The battery of an outdoor robot lies under an opening in its steel deck, which needs a removable lid.

1. The opening is 472 mm across and 372 along. Round it are 18 threads M8, at 100 mm pitch on a rectangle of 500 x 400.
2. Between lid and deck lies a rubber gasket. At each screw a steel washer, 16 mm outside and 8.4 inside, sets the gap.
3. Under each screw head goes a bonded seal whose rubber starts 8.7 mm across.
4. Superstructures stand on the lid at some of these screws, which clamp with up to 15 kN.
5. From the middle, there is room for 270 mm to each side, 221 forward and 230 to the rear.
6. One person lifts it off on site. Splashing water, mud, sun.

A flat plate does this job, so the choice is material and thickness. For equal stiffness, 4 mm of aluminium matches about 2.8 mm of steel at half the weight. The lid comes to 2.4 kg, easy to lift with one hand.

The superstructure's clamping force goes straight through the lid into the steel washers. On their area, 15 kN is about 104 MPa, which 6061-T6 bears without sinking in.

The plate is 524 x 428 mm, so it covers the screw line by 12 mm at the sides and 14 at the ends and stays within the room given. The 18 holes are 8.5 mm: free for the screws, yet small enough that the bonded seals' rubber lands on metal.

It is laser-cut, its edges are broken for bare hands, and it is powder-coated. Masks keep it bare for 18 mm across round each hole underneath, and on top where the superstructures' feet stand: clamped there, the coat would creep and the screws would go slack.

CAD program (CadQuery, mm):

```python
"""Front lid."""

import cadquery as cq

LID_T = 4
LID_HALF = 262
LID_GRID = 100
LID_EDGE = 14
LID_SCREW_X = 250
FRONT_LID = (402, 4)
CLOSE_HOLE = {5: 5.4, 8: 8.5, 10: 10.5}  # by screw size: the hole round which a bonded seal's rubber still lands on metal


def lid_screws(lid):
    """Screw places round a lid, from its middle."""
    steps, columns = lid[1], 2 * LID_SCREW_X // LID_GRID
    return [(i * LID_GRID - LID_SCREW_X, (j - steps / 2) * LID_GRID) for j in range(steps + 1) for i in range(columns + 1) if i in (0, columns) or j in (0, steps)]


def panel(width, length, thickness, corner, holes):
    """A flat rectangular piece; holes: (diameter, places)."""
    part = (
        cq.Workplane("XY")
        .box(width, length, thickness, centered=(True, True, False))
        .edges("|Z")
        .fillet(corner)
    )
    for diameter, places in holes:
        part = part.cut(cq.Workplane("XY").pushPoints(places).circle(diameter / 2).extrude(thickness))
    return part


lid = FRONT_LID
thickness = LID_T
hole = CLOSE_HOLE[8]

result = panel(2 * LID_HALF, lid[1] * LID_GRID + 2 * LID_EDGE, thickness, 2, [(hole, lid_screws(lid))])
```
